- Holds a rover's battery down on the floor plate in any attitude, including on end and upside down.
- The pack is 116 mm long, 47 mm wide and 42 mm high, and weighs 0.52 kg. Foam squeezed to 2.8 mm must cushion all six sides; the lower pad lies on the floor.
- Datum: the floor, below the pack's centre. M3 studs stand at (±72.7, ±11), with x along the pack.
- Room: ±87 mm along x; 30 mm behind the centre to a circuit board and 41 mm ahead to the motors; 60 mm up to the lid, with cables crossing over the pack.
- Allow 10 g on rough ground, which is 51 N.
- Dry, inside a closed box. The pack must come out with hand tools.
- 300 a year.

A hat section over the pack stops it upward and lengthways, and a lip in front and behind stops it sideways. All of it comes from one laser-cut cross of 1.9 mm 5052-H32, with feet, lips and legs bent in that order.

Inside, the strap is the pack plus 2.8 mm of foam on each side: 121.6 mm between the legs, 52.6 mm between the lips and 47.6 mm high. Its top is at 49.5 mm, which leaves 10.5 mm below the lid for cables.

The band is 36 mm wide. With 51 N at mid-span, the stress stays below 51 × 125 / 4 over 21.7 mm³, or 74 MPa, well below the sheet's yield of about 190 MPa. The lips reach down 14 mm. Feet 17 mm long have 4 mm holes, which drop easily over the M3 studs.

The part in CadQuery (millimetres):

```python
"""Battery strap. A hat section over the pack, with a lip in front and behind."""

import cadquery as cq

WALL = 1.9
BEND_R = 1.9
PACK_L = 116
PACK_W = 47
PACK_H = 42
PAD_SET = 2.8
STRAP_W, STRAP_FOOT, STRAP_LIP, STRAP_HOLE = 36, 17, 14, 4
STRAP_H = PACK_H + 2 * PAD_SET + WALL
STRAP_X, STRAP_Y = PACK_L / 2 + PAD_SET + WALL, PACK_W / 2 + PAD_SET + WALL
STRAP_STUDS = [(side * (STRAP_X + 10), y) for side in (-1, 1) for y in (-11, 11)]

outer, foot = BEND_R + WALL, STRAP_X + STRAP_FOOT
hat = (
    cq.Workplane("XZ")
    .polyline([
        (-foot, 0), (WALL - STRAP_X, 0), (WALL - STRAP_X, STRAP_H - WALL),
        (STRAP_X - WALL, STRAP_H - WALL), (STRAP_X - WALL, 0), (foot, 0),
        (foot, WALL), (STRAP_X, WALL), (STRAP_X, STRAP_H),
        (-STRAP_X, STRAP_H), (-STRAP_X, WALL), (-foot, WALL),
    ])
    .close()
    .extrude(STRAP_W / 2, both=True)
)
for heights, radius in (((0, STRAP_H), outer), ((WALL, STRAP_H - WALL), BEND_R)):
    hat = (
        hat.edges("|Y")
        .filter(lambda e: abs(abs(e.Center().x) - STRAP_X + WALL / 2) < WALL * 0.6
                and min(abs(e.Center().z - h) for h in heights) < 0.01)
        .fillet(radius)
    )

lip_plane = cq.Workplane("XY", origin=(0, 0, STRAP_H - STRAP_LIP))
lip_inside = (
    lip_plane.box(STRAP_W, 2 * (STRAP_Y - WALL), STRAP_LIP - WALL, centered=(True, True, False))
    .faces(">Z").edges("|X").fillet(BEND_R)
)
lips = (
    lip_plane.box(STRAP_W, 2 * STRAP_Y, STRAP_LIP, centered=(True, True, False))
    .faces(">Z").edges("|X").fillet(outer)
    .cut(lip_inside)
)

result = (
    hat.union(lips)
    .copyWorkplane(cq.Workplane("XY", origin=(0, 0, WALL)))
    .pushPoints(STRAP_STUDS)
    .hole(STRAP_HOLE)
)
```
